This is the floor of a chiller cabinet and of its spill pan, so it must stay liquid-tight. Coordinates (x, y) are in mm from its centre.

It lies on steel rails whose inner edges are at x ±501.5 and y ±349, with two cross rails centred at x ±170. Posts 32 square stand at (±517.5, ±365). A rim, 992 × 718 outside, and five steel uprights are welded on top.

Threads needed:
- M8, compressor, 70 kg: x 28 and 252, y 108 and 332
- M8, pump, 41 kg: x 60 and 260, y −235 and −85
- M8, receiver, 19 kg: (−320, 314), (−460, 174)
- M8, accumulator, 5 kg: (−275, 23), (−275, 221)
- M4, leak sensor: (250, 20), (290, 20)
- G1/4, drain plug: (−440, −100)

Castor seats, 122 × 106, are welded beneath at (±395, ±250); each may push up with 2.4 kN. Yearly need: 40.

The compressor, pump and vessels stand on this plate, and spilt coolant must not get through it. I make it one flat sheet of mild steel, 5 mm thick, laser cut, drilled and tapped. It is welded to the rails and powder coated with the frame, its threads masked.

At 1023 × 718 mm it laps the rails by 10 mm all round and carries the whole rim. Each corner has a 15 mm notch, which leaves 5 mm round the post for welds. The notch starts at x = 496.5 mm, only 0.5 mm outside the rim, so one cut 3 mm deeper would open the pan.

The holes are tapped, not clear, so that sealant in the thread closes the leak path. Five millimetres gives M8 four turns; a lock nut beneath each adds the rest.

The castor seats end about 46 mm from the nearest rails, so their load crosses only a short width of sheet.

The part in build123d (millimetres):

```python
"""Deck. Floor of the spill pan. It is lifted by eye bolts in its M8 holes, and every screw through it is set in thread sealant."""

import math
from collections import namedtuple
from build123d import *

BOTH = (-1, 1)
Thread = namedtuple("Thread", "d pitch")
M4 = Thread(4, 0.7)
M8 = Thread(8, 1.25)
G_1_4 = Thread(13.16, 1.337)
LENGTH = 1067
WIDTH = 762
TUBE, TUBE_R = 32, 4
BASE_Z = 128
X_OUT, Y_OUT, HALF = LENGTH / 2, WIDTH / 2, TUBE / 2
X_POST, Y_POST, X_IN, Y_IN = X_OUT - HALF, Y_OUT - HALF, X_OUT - TUBE, Y_OUT - TUBE
DECK_Z = BASE_Z + TUBE
DECK_T = 5
DECK_LAP = 10
PAN_DRAIN = (-440, -100)
LEAK_SENSOR = (270, 20)
LEAK_SCREWS = 40
FLOOR = DECK_Z + DECK_T
SUPPLY = (-105, 1085)
PUMP_OFFSET = 55
PUMP = Vector(-20, SUPPLY[0] - PUMP_OFFSET, FLOOR)
PUMP_FEET = [(x, s * 75) for x in (80, 280) for s in BOTH]
MOUNT_H = 30
COMPRESSOR, COMPRESSOR_FEET = Vector(140, 220, FLOOR + MOUNT_H), (224, 224)
RECEIVER = Vector(-390, 244, FLOOR)
RECEIVER_FOOT_TURN = 45
HX_PAD_T = 15
ACCUMULATOR = Vector(-275, 122, FLOOR + HX_PAD_T)
ACCUMULATOR_FOOT_TURN = 90
VESSEL_BOLTS = 198


def grid(across, along, middle=(0, 0)):
    return [(middle[0] + i * across / 2, middle[1] + j * along / 2) for i in BOTH for j in BOTH]


def ring(d, count, start=0):
    return [(d / 2 * math.cos(a), d / 2 * math.sin(a)) for a in (math.radians(start + 360 * k / count) for k in range(count))]


MOUNT_SPOTS = grid(*COMPRESSOR_FEET, tuple(COMPRESSOR))
PUMP_SPOTS = [(PUMP.X + x, PUMP.Y + y) for x, y in PUMP_FEET]
RECEIVER_SPOTS = [(RECEIVER.X + x, RECEIVER.Y + y) for x, y in ring(VESSEL_BOLTS, 2, RECEIVER_FOOT_TURN)]
ACCUMULATOR_SPOTS = [(ACCUMULATOR.X + x, ACCUMULATOR.Y + y) for x, y in ring(VESSEL_BOLTS, 2, ACCUMULATOR_FOOT_TURN)]
LEAK_SPOTS = [(LEAK_SENSOR[0] + s * LEAK_SCREWS / 2, LEAK_SENSOR[1]) for s in BOTH]


def holes(d, spots, middle=(0, 0)):
    """Round holes in a sketch whose origin lies at middle."""
    with Locations(*[(u - middle[0], v - middle[1]) for u, v in spots]):
        Circle(d / 2, mode=Mode.SUBTRACT)


with BuildPart() as deck:
    with BuildSketch():
        Rectangle(2 * (X_IN + DECK_LAP), 2 * (Y_IN + DECK_LAP))
        with GridLocations(2 * X_POST, 2 * Y_POST, 2, 2):  # notches clear the posts' welds
            RectangleRounded(TUBE + 10, TUBE + 10, TUBE_R, mode=Mode.SUBTRACT)
        holes(M8.d, MOUNT_SPOTS + PUMP_SPOTS + RECEIVER_SPOTS + ACCUMULATOR_SPOTS)
        holes(M4.d, LEAK_SPOTS)
        holes(G_1_4.d, [PAN_DRAIN])
    extrude(amount=DECK_T)

result = deck.part
```
